- It forms the rear upper edge of a rover's electronics housing, and holds one end of a bridge that supports the emergency stop button.
- Datum: the middle of the bar's length. The rear panel's inner face and the roof's underside meet along its outer edge.
- Rear panel, 3 mm acrylic, lies flat against it: M3 holes at 51, 70 and 121 mm to each side, 5 mm below the roof.
- Roof, 3 mm acrylic: M3 holes at 61 mm to each side, 5 mm from the rear panel.
- Bridge: butts against the front face, with two M3 threads 7.5 mm deep at 9 mm to each side, 5 mm below the roof.
- Side bars at both ends leave 264 mm.
- Load: a slap on the button puts 70 N downward on the bridge's joint.
- Three a year.

Everything meets this piece 5 mm from its outer edge, so 10 mm square 6061 bar suits it, sawn to 263.5 mm for 0.25 mm of room at each end.

Panel and roof screw into threads tapped right through. The roof's threads at 61 mm fall between the panel's at 51 and 70, so the crossing holes keep at least 6 mm of metal between them.

The bridge is held the other way round: its screws pass through the bar from behind. The rear panel lies flat on that face, so their heads must not stand out, and the two 3.4 mm holes are countersunk. An M3 x 16 screw then has 6 mm of thread in the bridge.

Under a slap, the bar bends between the bridge and the nearest panel screws: 35 N x 42 mm / 167 mm³ = 9 MPa. The 70 N ends on the panel's six screws. Even if one of them took it all, it would press on its hole in the acrylic with 70 / (3 x 3) = 8 MPa.

CAD program (OpenSCAD, mm):

```openscad
// Rear bar.

$fn = 96;

BOTH = [-1, 1];
M3 = 3;
CLEAR = 3.4;
SINK_D = 6.72;  // ISO 10642 heads
HALF_W = 145;
THICK = 3;
IN_W = HALF_W - THICK;
BAR = 10;
SEAM = 0.25;  // left at each end of a plate or bar that lies between two others
SPAN = IN_W - BAR;
REAR_BAR_Y = [51, 70, 121];
ROOF_REAR_Y = 61;
BRIDGE_SCREW_Y = 9;
eps = 0.01;

// A hole through the bar, along z.
module through(d) {
    cylinder(d = d, h = BAR + 2 * eps, center = true);
}

// A hole through the bar, along z, with a 90 degree countersink at the top.
module countersunk() {
    sink = (SINK_D - CLEAR) / 2;
    through(CLEAR);
    translate([0, 0, BAR / 2 - sink])
        cylinder(r1 = CLEAR / 2, r2 = SINK_D / 2 + eps, h = sink + eps);
}

difference() {
    cube([BAR, 2 * (SPAN - SEAM), BAR], center = true);

    for (s = BOTH) {
        for (y = REAR_BAR_Y)
            translate([0, s * y, 0]) rotate([0, 90, 0]) through(M3);
        translate([0, s * ROOF_REAR_Y, 0]) through(M3);
        translate([0, s * BRIDGE_SCREW_Y, 0]) rotate([0, -90, 0]) countersunk();
    }
}
```
